A reference ball stands on our measuring machine's table, and the probe is calibrated on it. Its post needs a foot that an ordinary clamping kit can hold down.

The kit's M8 stud screws into the table; take its axis as zero. A strap, 25 mm wide and 90 mm long, is centred on the stud. One end rests on a step block with steps every 10 mm up to 90 mm, the other on your foot. The strap has to lie level.

The post has a 30 mm round base with an M8 stud 14 mm long, and the ball's centre is 142 mm above that base. The ball should stand about 200 mm above the table. Keep the post's axis about 80 mm from the kit's stud, so that the probe can get round the ball.

Probing forces are below 1 N, but the foot must not shift when someone brushes the post. One per machine.

Height comes first. With 142 mm in the post, a 60 mm foot puts the ball at 202 mm. Sixty is also a whole number of the kit's 10 mm steps, so the strap lies level.

The foot is 92 mm long and 34 mm wide, a little wider than the post's base and the strap. It stands from 8 to 100 mm off the stud's axis. The post is screwed in at 82 mm, and the strap bears between 22 and 45 mm, so 22 mm remain between strap and post.

The M8 thread is 18 mm deep and takes the 14 mm stud without touching bottom, so the post seats on its shoulder and stands square.

Solid S235 weighs about 1.4 kg, which helps it stay put, and it costs little. It is milled from flat bar in two set-ups, so that top and bottom are flat and parallel, then blackened. The upper edge beside the kit's stud has a 14 mm chamfer.

CAD program (CadQuery, mm):

```python
"""Ball block. The origin is the middle of its underside; the axis of the kit's stud lies at y = 54."""

import cadquery as cq

BALL_BLOCK, BALL_BLOCK_Y, BALL_POST_Y = (34, 92, 60), -54, -82
PITCH = {2: 0.4, 3: 0.5, 4: 0.7, 5: 0.8, 6: 1, 8: 1.25, 10: 1.5, 12: 1.75, 16: 2}


def tap(piece, d, depth, at):
    """Tapped holes; a blind one is drilled three pitches deeper."""
    pitch = PITCH[d]
    return (
        piece.faces(">Z")
        .workplane(origin=at)
        .cboreHole(round(d - pitch, 1), d, depth, depth + 3 * pitch)
    )


def make_ball_block():
    foot = (
        cq.Workplane("XY")
        .box(*BALL_BLOCK, centered=(True, True, False))
        .edges(">Y and >Z")
        .chamfer(14)
    )
    return tap(foot, 8, 18, (0, BALL_POST_Y - BALL_BLOCK_Y, BALL_BLOCK[2]))


result = make_ball_block()
```
